This fitting joins a folding drone arm to its hinge. Datum: joint face x = 0, x outward, z = 0 at mid-height.

- Hinge: 8 mm vertical pin at (-1, -23.5), in two bushes of 10 mm outside diameter with 1 mm flanges. Flanges and two 1 mm disc springs share a 34 mm gap from the lower jaw to the pin's shoulder; the upper jaw lies 0.8 mm higher.
- Arm tube: 25 x 40 mm, corners R5, from x = 10; M4 cross screws at x = 19 and 32.
- Latch: 8 mm thick, on a 4 mm m6 pin, 24 mm long, at (-2, 20.5). Open, it rests on y = 15. Its 4.2 mm spring, at x = 6.5, spans y = 11 to 19.1.
- Folded, y = -15 meets stops at x = 1 to 11, from 17 mm below and 17.8 mm above centre.
- Pads press x = 0 at y = 1.5, z = ±21.
- Wire guide opening: 18 x 24 mm, R6.2.
- Loads: 57 N m upward; 100 N sideways, 480 mm out.
- Outdoors; 720 a year.

The worst load comes from a hand on the folded arm: 100 N at 480 mm is 48 N m, and the stops act only about 7 mm from the pin. That makes 6.9 kN. I therefore mill the fitting from 7075. Around the bushes the knuckle keeps at least 2 mm of wall; two walls over 30 mm of height carry 57 MPa.

The tongue is 30 mm high, which is the 34 mm gap less flanges and springs. Two ears with an 8.4 mm slot hold the latch pin in seats reamed to 3.99 mm, so it stays by its press fit.

The sleeve is 30 x 45 mm outside, tall enough to meet the pads, and laps the tube by 36 mm. A 0.1 mm gap all round leaves room for adhesive. Its walls are 2.4 mm, and 1.2 mm in the corner grooves. The 4 mm edge chamfers leave the stops only about 22 mm² to bear on, or 310 MPa, so that contact must be tested.

CAD program (FreeCAD, mm):

```python
"""Root fitting."""

import FreeCAD as App
import Part
from FreeCAD import Vector

CLEAR = {2.5: 2.8, 3: 3.2, 4: 4.2}
LEAD_IN = 0.4  # chamfer at the mouth of a fit
PIN_PRESS = 0.01  # the seat of an m6 pin is reamed so much under size
HUB_GAP = 50
HINGE = (-1, -23.5)
JAW_T = 8
JAW_GAP = HUB_GAP - 2 * JAW_T
BUSH_D = 10
BUSH_T = 1
HINGE_DISC_H = 1
TONGUE_H = JAW_GAP - 2 * (BUSH_T + HINGE_DISC_H)
KNUCKLE_R = 7
SLEEVE_L, SLEEVE_W, SLEEVE_H, SLEEVE_CHAMFER = 46, 30, 45, 4
SLEEVE_FLOOR = 10
SLEEVE_GROOVES = (16, 27, 38)
GROOVE_W, GROOVE_DEPTH = 3, 1.2
ROOT_WINDOW, ROOT_WINDOW_R = (18, 24), 6.2
ROOT_BOLT_X = 19
EAR_H, EAR_TOP, EAR_END = 24, 24.5, 3
GLUE_GAP = 0.1
LATCH = (-2, 20.5)
LATCH_SLOT = 8.4
LATCH_PIN_D = 4
SPRING_X = 8.5
SPRING_BORE = 4.6
SPRING_POCKET = 4
ARM_W = 25
ARM_H = 40
ARM_R = 5
INSERT_PITCH = 13
SIGNS = (1, -1)


def bar(x, width, height):
    """A box along x, centred on the x axis, and its four long edges."""
    box = Part.makeBox(SLEEVE_L, width, height, Vector(x, -width / 2, -height / 2))
    edges = [e for e in box.Edges if abs(e.CenterOfMass.x - x - SLEEVE_L / 2) < 1e-3]
    return box, edges


def rounded_bar(x, width, height, r):
    box, edges = bar(x, width, height)
    return box.makeFillet(r, edges)


def prism(wire, height):
    """The outline in the XY plane, extruded to both sides."""
    solid = Part.Face(wire).extrude(Vector(0, 0, height))
    return solid.translated(Vector(0, 0, -height / 2))


def upright(shape, *points):
    """The upright edges of a prism at the given points."""
    return [e for e in shape.Edges
            if any((e.CenterOfMass - Vector(x, y, 0)).Length < 1e-3 for x, y in points)]


def slot(length):
    """A groove cutter along y, centred on the origin."""
    r = GROOVE_W / 2
    h = length / 2 - r
    wire = Part.Wire([
        Part.LineSegment(Vector(r, -h, 0), Vector(r, h, 0)).toShape(),
        Part.Arc(Vector(r, h, 0), Vector(0, h + r, 0), Vector(-r, h, 0)).toShape(),
        Part.LineSegment(Vector(-r, h, 0), Vector(-r, -h, 0)).toShape(),
        Part.Arc(Vector(-r, -h, 0), Vector(0, -h - r, 0), Vector(r, -h, 0)).toShape(),
    ])
    return prism(wire, 2 * GROOVE_DEPTH)


def bore(d, depth, x):
    """A flat-bottomed hole from the +y side of the sleeve down."""
    return Part.makeCylinder(d / 2, depth, Vector(x, SLEEVE_W / 2, 0), Vector(0, -1, 0))


def fitted(spot, d, height):
    """A through hole along z with a lead-in at both ends."""
    x, y = spot
    tools = [Part.makeCylinder(d / 2, height, Vector(x, y, -height / 2))]
    for s in SIGNS:
        tools.append(Part.makeCone(d / 2 + LEAD_IN, d / 2 - LEAD_IN, 2 * LEAD_IN,
                                   Vector(x, y, s * height / 2), Vector(0, 0, -s)))
    return tools


half, back = SLEEVE_W / 2, HINGE[0] - KNUCKLE_R

sleeve, edges = bar(0, SLEEVE_W, SLEEVE_H)
sleeve = sleeve.makeChamfer(SLEEVE_CHAMFER, edges)

web = (HINGE[0] + KNUCKLE_R, -half)
points = [(web[0], HINGE[1]), web, (12, -half), (12, half), (back, half), (back, HINGE[1])]
outline = Part.makePolygon([Vector(x, y, 0) for x, y in points])
knuckle = Part.Arc(Vector(back, HINGE[1], 0),
                   Vector(HINGE[0], HINGE[1] - KNUCKLE_R, 0),
                   Vector(web[0], HINGE[1], 0)).toShape()
tongue = prism(Part.Wire(outline.Edges + [knuckle]), TONGUE_H)
tongue = tongue.makeFillet(5.5, upright(tongue, web))

points = [(back, 0), (12, 0), (12, half), (EAR_END, half), (EAR_END, EAR_TOP), (back, EAR_TOP), (back, 0)]
ear = prism(Part.makePolygon([Vector(x, y, 0) for x, y in points]), EAR_H)
ear = ear.makeFillet(5.5, upright(ear, (EAR_END, half)))
ear = ear.makeFillet(3.5, upright(ear, (EAR_END, EAR_TOP), (back, EAR_TOP)))

root = sleeve.fuse(tongue).removeSplitter()
root = root.fuse(ear).removeSplitter()

root = root.cut(Part.makeBox(SLEEVE_L, EAR_TOP, LATCH_SLOT, Vector(-SLEEVE_L / 2, half, -LATCH_SLOT / 2)))

arm_w, arm_h = ARM_W + 2 * GLUE_GAP, ARM_H + 2 * GLUE_GAP
root = root.cut(rounded_bar(SLEEVE_FLOOR, arm_w, arm_h, ARM_R + GLUE_GAP)).removeSplitter()
mouth = [e for e in root.Edges
         if abs(e.CenterOfMass.x - SLEEVE_L) < 1e-3
         and abs(e.CenterOfMass.y) < arm_w / 2 + 0.01
         and abs(e.CenterOfMass.z) < arm_h / 2 + 0.01]
root = root.makeChamfer(LEAD_IN, mouth)

root = root.cut(rounded_bar(back, *ROOT_WINDOW, ROOT_WINDOW_R))

side_slot = slot(SLEEVE_H / 2 + 2).rotated(Vector(0, 0, 0), Vector(1, 0, 0), 90)
top_slot = slot(half + 2)
for s in SIGNS:
    for t in SIGNS:
        for x in SLEEVE_GROOVES:
            at = Vector(x, s * half, t * SLEEVE_H / 2)
            root = root.cut(side_slot.translated(at))
            root = root.cut(top_slot.translated(at))

holes = [bore(CLEAR[4], SLEEVE_W, ROOT_BOLT_X + k * INSERT_PITCH) for k in range(2)]
holes.append(bore(SPRING_BORE, SPRING_POCKET, LATCH[0] + SPRING_X))
holes += fitted(HINGE, BUSH_D, TONGUE_H)
holes += fitted(LATCH, LATCH_PIN_D - PIN_PRESS, EAR_H)
for hole in holes:
    root = root.cut(hole)

result = root.removeSplitter()
Part.show(result)
```
